- Clear cover over the gas gauge in a switchgear fascia. The operator reads the gauge through it, and it keeps fingers and dust out of the spring drive behind.
- Datum: the middle of the viewing opening, on the fascia's flat face.
- The opening is 116 mm wide and 96 mm high. The gauge, 63 mm across, ends 6 mm behind the face.
- A bezel, 140 x 122 mm with the same opening, clamps the pane on the face. Its four 2.9 mm screws stand at x = ±64, y = ±55, and go through the pane.
- Under the bezel, 62.5 mm to one side at mid-height, a moulding scar stands proud of the fascia. It is less than 8 mm across.
- Loads: the bezel's clamping and an occasional touch. IP3X, unheated room.
- Yearly number: 1,800.

A flat window is enough here, since the bezel gives it its edge and its hold. It is cut from 1.5 mm clear polycarbonate sheet, which doesn't splinter when knocked or when holes are punched near its edge. A steel-rule die cuts outline and holes in one stroke.

The outline follows the bezel, 140 x 122 mm. That puts a rim of 12 mm at the sides and 13 mm above and below on the fascia. Four 3.4 mm holes clear the screws.

The moulding scar would lift the pane off its seat, so it stands in an 8 mm hole. This hole begins 58.5 mm from the middle, just outside the view, which ends at 58 mm; the bezel hides it.

The scar is on one side only, but the pane has such a hole on both. It can then be fitted either way round, and nobody has to look for the right one.

The part in build123d (millimetres):

```python
"""Gauge pane."""

from build123d import *

CLEAR = {3: 3.4, 4: 4.5, 5: 5.5, 6: 6.6, 8: 9, 10: 11, 12: 13.5}
BEZEL_SIZE = (140, 122)
PANE_T = 1.5
BEZEL_SCREWS = [(u * 64, v * 55) for u in (-1, 1) for v in (-1, 1)]
SPRUE_X, SPRUE_HOLE = 62.5, 8  # from the bezel's middle: the scar of the fascia's sprue stands free in a hole of the pane


def both_sides(x, others):
    return [(u * x, v) for u in (-1, 1) for v in others]


CUT = Mode.SUBTRACT


def circles(points, d, mode=CUT):
    with Locations(*points):
        Circle(d / 2, mode=mode)


with BuildPart() as pane:
    with BuildSketch():
        RectangleRounded(*BEZEL_SIZE, 3)
        circles(BEZEL_SCREWS, CLEAR[3])
        circles(both_sides(SPRUE_X, [0]), SPRUE_HOLE)  # it fits either way round
    extrude(amount=PANE_T)

result = pane.part
```
